The space between the two beams of a robot track needs a floor that catches dust and grease. This piece covers one section; 300 a year.

Take the section's middle as datum. The beams' inner faces are at x = ±180, and a section is 2,880 long, with the next floor starting right behind it. Four cross tubes, 80 wide, carry the floor at y = ±360 and ±1,080. Each has two M6 threads at x = ±25; the same screws also hold a cable trough that lies on top.

At the section's ends splice plates stand against the beams. With their screw heads they reach in to x = ±155 and run 160 mm along from the joint, from well below the floor to well above it. Nobody walks here, so it bears its own weight and what falls on it. Paper dust, indoors.

This is a flat cover with almost no load, so it is laser-cut from 1.9 mm DC01 sheet and powder-coated. There are no folds: the screws hold it flat on the tubes. Between two tubes, 640 mm of free sheet sags about a millimetre under its own weight, and the free ends droop a few.

It is 357 wide, which leaves 1.5 mm to each beam, and 2,879 long, so neighbouring floors don't jam. Each corner has a notch 27 x 165. That clears the splice screws by about 4 mm and the plate's end by about 5. All four corners are notched, although the track's outer ends have no splice; the piece then fits either way round.

Eight 6.6 mm holes match the tubes' threads.

The model, in CadQuery:

```python
"""Bed pan."""

import cadquery as cq

CLEAR = {3: 3.4, 4: 4.5, 5: 5.5, 6: 6.6, 8: 9, 10: 11, 12: 13.5, 16: 17.5, 20: 22}

SECTION = 2880
BEAM_W = 100
BEAM_X = 230
BED_INSIDE = BEAM_X - BEAM_W / 2
FOOT_PITCH = 720
PAN, PAN_NOTCH = (2 * BED_INSIDE - 3, SECTION - 1, 1.9), (27, 165)  # notched for the splices
TROUGH_SCREWS = ((-25, 0), (25, 0))
PAN_HOLES = [
    (x, v + y - SECTION / 2)
    for y in range(FOOT_PITCH // 2, SECTION, FOOT_PITCH)
    for x, v in TROUGH_SCREWS
]

notches = (
    cq.Workplane("XY")
    .rect(*PAN[:2], forConstruction=True)
    .vertices()
    .rect(2 * PAN_NOTCH[0], 2 * PAN_NOTCH[1])
    .extrude(PAN[2])
    .edges("|Z")
    .fillet(5)
)

result = (
    cq.Workplane("XY")
    .box(*PAN, centered=(True, True, False))
    .cut(notches)
    .faces(">Z")
    .workplane(origin=(0, 0, PAN[2]))
    .pushPoints(PAN_HOLES)
    .hole(CLEAR[6])
)
```
